- Two of these locate a removable guard on a steel plate, and one of them also presses a safety switch.
- Datum: the plate's outer face.
- Guard side: a clear polycarbonate wall, 3 mm thick, lies on that face and has a 6 mm hole for each peg. The joint must be permanent.
- Plate: 10 mm thick, hole 7.4 mm, widened to 9 mm at the mouth. The pair stands 88 mm apart.
- Switch: its plunger, 3.2 mm across, ends 10.2 mm behind the face and must be pushed in by 1.8 mm, with 2 N.
- The guard weighs 0.1 kg and is offered up by hand, up to 2 mm off centre and slightly tilted.
- Dry workshop; on and off several times a day.
- 2,000 a year.

The loads are tiny, so the joint decides the material. The wall is polycarbonate, and a polycarbonate peg cements to it well and is as clear. At this number I turn it from rod in one holding, which needs no mould.

The spigot is 5.9 mm across and 3 mm long. It fills the wall's thickness and leaves 0.05 mm all round for the cement. Behind the wall the peg is 12 mm long: 10.2 mm to reach the plunger and 1.8 mm to press it.

It tapers from 7 mm at the root to 4 mm at the tip. The tip finds the 9 mm mouth from 2.5 mm off centre, more than the 2 mm asked, and the taper lets the guard tilt on its way in and out. Just behind the mouth only 0.3 mm a side is left in the 7.4 mm hole, so the guard ends up located. The tip's edge is rounded by 0.5 mm, and its end still covers most of the plunger.

The part in CadQuery (millimetres):

```python
"""Interlock peg. Tapered, so that it finds its hole and lets the guard tilt on its way off."""

import cadquery as cq

EDGE = 0.5  # broken edges
TRAY_WALL_T = 3
GLUE = 0.05
PEG_D, PEG_TIP_D, PEG_L, PEG_SPIGOT_D = 7, 4, 12, 6

peg = (
    cq.Workplane("XZ")
    .polyline([(0, -PEG_L), (PEG_TIP_D / 2, -PEG_L), (PEG_D / 2, 0), (0, 0)])
    .close()
    .revolve(360, (0, 0, 0), (0, 1, 0))
    .faces("<Z")
    .edges()
    .fillet(EDGE)
)
spigot = cq.Workplane("XY").circle(PEG_SPIGOT_D / 2 - GLUE).extrude(TRAY_WALL_T)

result = peg.union(spigot)
```
